- Stops a folding mast in two positions: upright, and folded 90° aft.
- The mast's foot is a round sleeve, 45 mm across, pivoting about a cross bolt between two upright plates.
- The plates' inner faces are 45.2 mm apart. Each has a 6.6 mm hole, 30.5 mm aft of the pivot and 30.5 mm below it.
- The sleeve's axis passes through the pivot in both positions.
- Worst moment on the mast: 50 N·m, with its lock pin out.
- Outdoors and under the sea.
- One per robot, 25 a year.

Both resting positions lie at the same distance from the plates' holes, so one round bar can serve both. The sleeve's surface is 22.5 mm from its axis and the holes are 30.5 mm away. An 8 mm radius, 16 mm across, therefore touches it upright and again when folded.

The bar is turned from 6061 and faced to 45.2 mm, so it also keeps the plates apart. Each end has an M6 thread, 12 mm deep, for a screw through the plate. The middle stays solid, where the sleeve presses.

At 30.5 mm from the pivot, 50 N·m becomes 1.64 kN. In the middle of a 45.2 mm span that is 18.5 N·m and 46 MPa, which leaves ample margin in bending. The contact has none: sleeve and bar cross, so they meet at a point, and 1.64 kN would press there with about 1.4 GPa. Both dent by a few hundredths of a millimetre, until some 2 mm² carries the load. At 30.5 mm from the pivot that lets the mast lean by about 0.1°, which does no harm.

The part in FreeCAD (millimetres):

```python
"""Mast stop, drawn standing on one end; on the robot it lies across, from plate to plate."""

import FreeCAD as App
import Part
from FreeCAD import Vector

UP = Vector(0, 0, 1)
DOWN = Vector(0, 0, -1)
SIGNAL_PORT, POWER_PORT = 11.11, 15.88  # bulkhead threads 7/16-20 UNF and 5/8-18 UNF
PITCH = {3: 0.5, 4: 0.7, 5: 0.8, 6: 1, 8: 1.25, 10: 1.5, 12: 1.75, SIGNAL_PORT: 1.27, POWER_PORT: 1.411}
LEAD_IN = 0.5
MAST_GAP = 45.2
STOP_D = 16


def tap_drill(d):
    return round(d - PITCH[d], 1)


def drill(shape, places, d, depth):
    """Holes from each point, sunk against the way its face looks."""
    for point, way in places:
        shape = shape.cut(Part.makeCylinder(d / 2, depth, point, way * -1))
    return shape


def tap(shape, places, d, depth):
    """Blind threads, drilled three pitches deeper."""
    shape = drill(shape, places, d, depth)
    return drill(shape, places, tap_drill(d), depth + 3 * PITCH[d])


stop = Part.makeCylinder(STOP_D / 2, MAST_GAP)
stop = stop.makeChamfer(LEAD_IN, [e for e in stop.Edges if isinstance(e.Curve, Part.Circle)])
stop = tap(stop, [(Vector(0, 0, MAST_GAP), UP), (Vector(0, 0, 0), DOWN)], 6, 12)

result = stop
Part.show(result)
```
